Under a helicopter's tail hangs a guard that must meet the ground before the tail propeller does, and two of these sides, welded to a web 58 mm wide along their rear edges, form it; 80 are needed a year. Each side lies flat on a 58 mm tail block and is clamped there by four M5 motor screws on a 31 mm square about the propeller's axis. The propeller's tips sweep 408 mm below that axis, the guard trails back by 10°, and a touch may knock its foot backwards with 200 N, shared by both sides.

The foot has to end well below 408 mm. A side 525 mm long, which starts 48 mm above the axis and leans 10°, reaches about 470 mm down, 60 mm past the tips.

It is laser-cut from 2 mm 5052, which welds well to the web and bends before it cracks. The side tapers from 84 to 46 mm, as the knock's leverage shrinks towards the foot. The top 92 mm stay solid for the motor's screws. Their 6 mm holes give some play, and the square is turned by 10° so that the guard trails.

Below, three large slots save weight at the far end of the boom. They leave strips of 11 mm in front and 15 mm at the web. With 100 N per side, the front strip sees at most about 110 MPa in the uppermost slot (31 from the moment, 79 from half the shear), against 190 MPa yield. All inner corners have a 6 mm radius.

The model, in build123d:

```python
"""Guard side, drawn without its lean of 10 degrees: x runs aft and y up along the rear edge.
The origin is the top rear corner, 28 mm behind the propeller's axis and 48 mm above it."""

import math
from build123d import *

SIDES = (-1, 1)  # left, right
CLEARANCE = {3: 3.4, 4: 4.5, 5: 5.5, 6: 6.6, 8: 9, 10: 11, 12: 13}


def sin(a):
    return math.sin(math.radians(a))


def tan(a):
    return math.tan(math.radians(a))


def profile(corners, plane=Plane.XY):
    """A face through corners (u, v); a third number is the corner's radius, or its chamfer if negative."""
    if sum(a[0] * b[1] - a[1] * b[0] for a, b in zip(corners, [*corners[1:], corners[0]])) < 0:
        corners = corners[::-1]
    points, turns = [Vector(c[0], c[1]) for c in corners], []
    for k, (p, corner) in enumerate(zip(points, corners)):
        size = corner[2] if len(corner) > 2 else 0
        a, b = (points[k - 1] - p).normalized(), (points[(k + 1) % len(points)] - p).normalized()
        half = a.get_angle(b) / 2
        back = size / tan(half) if size > 0 else -size
        turns.append((p + a * back, p + (a + b).normalized() * (size / sin(half) - size) if size > 0 else None, p + b * back))
    edges = []
    for (start, middle, end), following in zip(turns, [*turns[1:], turns[0]]):
        if (end - start).length > 1e-6:
            edges.append(Edge.make_line(start, end) if middle is None else Edge.make_three_point_arc(start, middle, end))
        if (following[0] - end).length > 1e-6:
            edges.append(Edge.make_line(end, following[0]))
    return plane * Face(Wire(edges))


def corners_of(length, width):
    return [(sx * length / 2, sy * width / 2) for sx in SIDES for sy in SIDES]


BOOM_Z, TAIL_X = 1020, 2515
MOTOR_BOLTS = corners_of(31, 31)
GUARD_TOP, GUARD_LEAN, GUARD_LENGTH, GUARD_DEPTHS, GUARD_SHEET = (2543, 0, 1068), 10, 525, (84, 46), 2
GUARD_HEAD = 92
GUARD_SLOTS = 3
BOOM = Location((0, 0, BOOM_Z))
TAIL = BOOM * Pos(TAIL_X, 0, 0)
GUARD = Pos(GUARD_TOP) * Rot(0, -GUARD_LEAN, 0)

top, foot = GUARD_DEPTHS
edge = lambda v: -top - (top - foot) * v / GUARD_LENGTH
pitch = (GUARD_LENGTH - GUARD_HEAD) / GUARD_SLOTS
with BuildPart() as side:
    with BuildSketch():
        add(profile([(0, 0), (-top, 0, 6), (-foot, -GUARD_LENGTH, 6), (0, -GUARD_LENGTH)]))
        for high, low in ((-GUARD_HEAD - k * pitch, 16 - GUARD_HEAD - (k + 1) * pitch) for k in range(GUARD_SLOTS)):
            add(profile([(-15, high, 6), (edge(high) + 11, high, 6), (edge(low) + 11, low, 6), (-15, low, 6)]), mode=Mode.SUBTRACT)
        with Locations(*((p.X, p.Z) for p in ((GUARD.inverse() * TAIL * Pos(x, 0, z)).position for x, z in MOTOR_BOLTS))):
            Circle(CLEARANCE[5] / 2 + 0.25, mode=Mode.SUBTRACT)
    extrude(amount=GUARD_SHEET)

result = side.part
```
